- Leads two liquid or steam lines to the side tube of a flask. One serves distilling (steam and 40 % lye), one emptying (rinse water and suction of hot lye).
- Datum: axis of the vertical 16 mm stem that carries it; underside z = 0.
- A cup with an M10 × 1 thread hangs from it 27 mm from the axis and seals on the side tube with 10 N. The glass seat is 22 mm wide.
- Two line fittings, also M10 × 1 from below, have 14 mm hexagons and threads 8 mm long.
- A 24 mm coil spring round the stem presses on its top with up to 50 N.
- It must be set in height and direction on the stem.
- Room: 100 mm outward from the axis.
- 240 a year.

This is a small manifold, so I drill it from solid: 316 flat bar, 25 × 18 mm, sawn 101 mm long. The 25 mm width gives the 24 mm spring a full seat.

- The stem passes a reamed 16.1 mm hole, and an M5 set screw fixes height and direction.
- Three M10 × 1 ports open downward at 27, 55 and 73 mm. At 18 mm pitch the 14 mm hexagons, 16.2 mm over their corners, turn clear of each other. The nearer fitting stays about 9 mm clear of the glass seat.
- One 5 mm gallery, drilled from the outer end at z = 12, joins all three beyond their threads. An M6 screw plugs it.

All holes are straight, so one jig serves for drilling, reaming and tapping. The outer end is 88 mm from the stem, inside the limit.

The model, in CadQuery:

```python
"""Lance."""

import cadquery as cq

LEAD_IN = 0.5
SIDE_TUBE = 27
STEM_D = 16
LANCE_X = (-13, 88)
LANCE_W = 25
LANCE_H = 18
LANCE_PORTS = (55, 73)


def tapped(d, depth):
    """A blind thread going up from the origin, with the tap drill running on above."""
    pitch = {3: 0.5, 4: 0.7, 5: 0.8, 6: 1, 10: 1, 12: 1}[d]
    core, floor = d - pitch, depth + 3 * pitch
    return (
        cq.Workplane("XZ")
        .polyline([(0, 0), (d / 2, 0), (d / 2, depth), (core / 2, depth), (core / 2, floor), (0, floor + 0.3 * core)])
        .close()
        .revolve(360, (0, 0), (0, 1))
    )


# leads two hoses to the cup on the flask's side tube; ports M10 x 1
reach = LANCE_X[1] - SIDE_TUBE
lance = (
    cq.Workplane("XY", origin=(LANCE_X[0], 0, 0))
    .box(LANCE_X[1] - LANCE_X[0], LANCE_W, LANCE_H, centered=(False, True, False))
    .faces(">Z")
    .workplane(origin=(0, 0, 0))
    .cskHole(STEM_D + 0.1, STEM_D + 0.1 + 2 * LEAD_IN, 90)
)
lance = lance.cut(cq.Workplane("XZ").center(0, LANCE_H / 2).circle(5 / 2).extrude(-LANCE_W / 2))

port = tapped(10, 9.5)
for x in (SIDE_TUBE, *LANCE_PORTS):
    lance = lance.cut(port.translate((x, 0, 0)))

plug = (
    cq.Workplane("XZ", origin=(LANCE_X[1], 0, 12))
    .polyline([(0, 0), (0, 3), (-8, 3), (-8, 2.5), (-reach, 2.5), (-reach - 1.5, 0)])
    .close()
    .revolve(360, (0, 0), (1, 0))
)
result = lance.cut(plug)
```
